- Job: close the battery opening in the rear panel of a robot arm, and bring both backup cells out with it when it is removed.
- Panel: 4 mm steel with a window of 26 × 58.5 mm. Two M3 threads lie on the window's long centre line, 33 mm each side of its middle. A 1 mm rubber gasket lies between.
- Cells: two AA holders, each 57 × 17 mm and 11 mm high, fixed by their backs. With its cell in, each stands 15.8 mm high.
- Behind the panel: a flat wall faces the window, 71.6 mm from the panel's outer face.
- Environment: IP54, indoors. Opened about once a year by a fitter with a hex key.
- Quantity: 150 a year.

Both cells must pass a 26 mm wide window, so they cannot lie side by side. They go one behind the other on a web that stands square to the cover. The web is 3 mm thick, 57 mm wide and 40.5 mm deep, which takes two 17 mm holders with 1 mm between them. It leaves 0.75 mm to the window at each end and stays well short of the wall behind.

The web stands 7 mm off the centre line. The 15.8 mm cell stack then reaches 8.8 mm to the other side, inside the window's 13 mm.

The cover is 36 × 76 × 3 mm, which gives the gasket a land of 5 mm along the sides. Only two screws hold it, and the deep web stiffens the plate between them.

At 150 a year a mould does not pay for a cover with a deep blade. Powder-printed PA12 makes it in one piece with no draft.

The part in build123d (millimetres):

```python
"""Battery drawer. The cover carries both cells on a web, and brings them out with it."""

import math
from collections import namedtuple
from build123d import *

LEAD_IN = 0.5  # chamfer of seats and spigots
BREAK_RUNOUT = 0.5
RING_LEAD_IN, RING_LEAD_ANGLE = 2, 30  # length and slope of the ramp in a seat that an O-ring enters
HATCH_SIZE, HATCH_T = (36, 76), 3
HOLDER_SIZE = (57, 17, 11)
DRAWER_WEB_X = 7
HOLDER_DEPTHS = (14, 32)
G18, G38 = 9.73, 16.66  # G1/8 and G3/8
PITCH = {3: 0.5, 4: 0.7, 5: 0.8, 6: 1, 8: 1.25, 10: 1.5, 12: 1.75, 14: 1, 16: 2, 25: 1.5, 32: 1.5, G18: 0.907, G38: 1.337}
CLEAR = {3: 3.4, 4: 4.5, 5: 5.5, 6: 6.6, 8: 9, 10: 11, 12: 13.5, 16: 18}
X = Vector(1, 0, 0)
Y = Vector(0, 1, 0)
ADD = Mode.ADD
CUT = Mode.SUBTRACT
Pocket = namedtuple("Pocket", "name floor outline height cored island fit ramp", defaults=(None, None, False, False))  # milled from its floor upward; fit: H7; ramp: for an O-ring
Undercut = namedtuple("Undercut", "name floor bore d width")  # the back of an inner flange, faced through its bore
Break = namedtuple("Break", "name floor edge size")  # a chamfer along a line or arc on the face "floor", with the metal on its left


def plane(origin, way, x=None):
    way = Vector(way)
    return Plane(origin=Vector(origin), x_dir=x or (Y if abs(way.X) > 0.9 and abs(way.Y) < 1e-9 else X - way * way.X), z_dir=way)


def circle(d, at=(0, 0)):
    with BuildSketch() as sketch, Locations(at):
        Circle(d / 2)
    return sketch.face()


def oblong(w, h, r=0, at=(0, 0)):
    with BuildSketch() as sketch, Locations(at):
        if 2 * r >= min(w, h):
            SlotOverall(max(w, h), min(w, h), rotation=90 * (h > w))
        elif r:
            RectangleRounded(w, h, r)
        else:
            Rectangle(w, h)
    return sketch.face()


def outline(points):
    """A polygon of (x, y) or (x, y, corner radius)."""
    if sum(a[0] * b[1] - a[1] * b[0] for a, b in zip(points, [*points[1:], points[0]])) < 0:
        points = points[::-1]
    with BuildSketch() as sketch:
        Polygon(*[p[:2] for p in points], align=None)
        for x, y, r in (p for p in points if len(p) == 3):
            fillet(sketch.vertices().sort_by_distance((x, y, 0))[0], r)
    return sketch.face()


def prism(on, sketch, height, mode=ADD, taper=0):
    if taper:
        face = on * sketch
        way = on.z_dir * height
        add(Solid.extrude_taper(face if face.normal_at().dot(way) > 0 else -face, way, taper), mode=mode)
    else:
        extrude(on * sketch, amount=height, dir=on.z_dir, mode=mode)


def mouth(cut):
    """Length of a seat's lead-in, and its angle to the axis."""
    return (RING_LEAD_IN, RING_LEAD_ANGLE) if cut.ramp else (LEAD_IN, 45)


def drill_size(holes):
    if holes.kind == "ream":
        return round(holes.d - 0.3, 1)
    return round((holes.d - (PITCH[holes.d] if holes.kind == "tap" else 0)) * 20) / 20


def sink_d(holes):
    return round(2.07 * holes.d, 1)


def drilled_depth(holes):
    """To the end of the full diameter: a blind tap or reamer needs room under it."""
    return holes.depth + (0 if holes.through else {"tap": 3 * PITCH.get(holes.d, 0), "ream": 2}.get(holes.kind, 0))


def machine(cuts):
    """Takes pockets, seats, holes and chamfers out of the part that is being built."""
    for cut in cuts:
        if isinstance(cut, Undercut):
            prism(cut.floor, circle(cut.d), -cut.width, CUT)
            continue
        if isinstance(cut, Break):
            edge, depth = cut.floor * cut.edge, cut.size + BREAK_RUNOUT
            vee = Plane(edge @ 0, (edge % 0).cross(cut.floor.z_dir), -(edge % 0)) * outline([(BREAK_RUNOUT + k * 2 * depth, depth if k else -depth) for k in (-1, 0, 1)])
            add(Solid.extrude(vee, edge @ 1 - edge @ 0) if edge.geom_type == GeomType.LINE else
                Solid.revolve(vee, round(math.degrees(edge.length / edge.radius)), Axis(edge.arc_center, cut.floor.z_dir)), mode=CUT)
            continue
        if isinstance(cut, Pocket):
            prism(cut.floor, Face(cut.outline.outer_wire(), [cut.island.outer_wire()]) if cut.island else cut.outline, cut.height, CUT)
            if cut.fit and not cut.island:
                r, (length, angle) = cut.outline.edge().radius, mouth(cut)
                add(Solid.make_cone(r, r + length * math.tan(math.radians(angle)), length, cut.floor.offset(cut.height - length)), mode=CUT)
            continue
        r, deep = drill_size(cut) / 2, drilled_depth(cut)
        section = [(0, 0), (cut.d / 2, 0), (cut.d / 2, -cut.depth)]
        if cut.kind == "sink":  # ISO 10642
            section = [(0, 1), (sink_d(cut) / 2 + 1, 1), (r, r - sink_d(cut) / 2), (r, -cut.depth)]
        if cut.through or cut.kind == "flat":
            section += [(0, -cut.depth)]
        else:
            section = (section + [(r, -cut.depth)] if cut.kind in ("tap", "ream") else section[:2]) + [(r, -deep), (0, -deep - r * math.tan(math.radians(31 if cut.kind == "twist" else 20)))]
        hole = Solid.revolve(Plane.XZ * outline(section), 360, Axis.Z)
        add([plane(p, cut.way).location * hole for p in cut.points], mode=CUT)


def plate(sketch, thickness, holes=(), windows=(), cuts=()):
    """A flat piece on z = 0; holes: (diameter, points)."""
    with BuildPart() as part:
        with BuildSketch():
            add(sketch)
            for window in windows:
                add(window, mode=CUT)
            for d, points in holes:
                with Locations(*[tuple(p)[:2] for p in points]):
                    Circle(d / 2, mode=CUT)
        extrude(amount=thickness)
        machine(cuts)
    return part.part


HATCH_SCREWS = [(0, k * (HATCH_SIZE[1] / 2 - 5)) for k in (-1, 1)]

with BuildPart() as drawer:
    add(plate(oblong(*HATCH_SIZE, 3), HATCH_T, [(CLEAR[3], HATCH_SCREWS)]))
    prism(Plane.XY, oblong(HATCH_T, HOLDER_SIZE[0], 1, (DRAWER_WEB_X + HATCH_T / 2, 0)), -HOLDER_DEPTHS[-1] - HOLDER_SIZE[1] / 2)

result = drawer.part
```
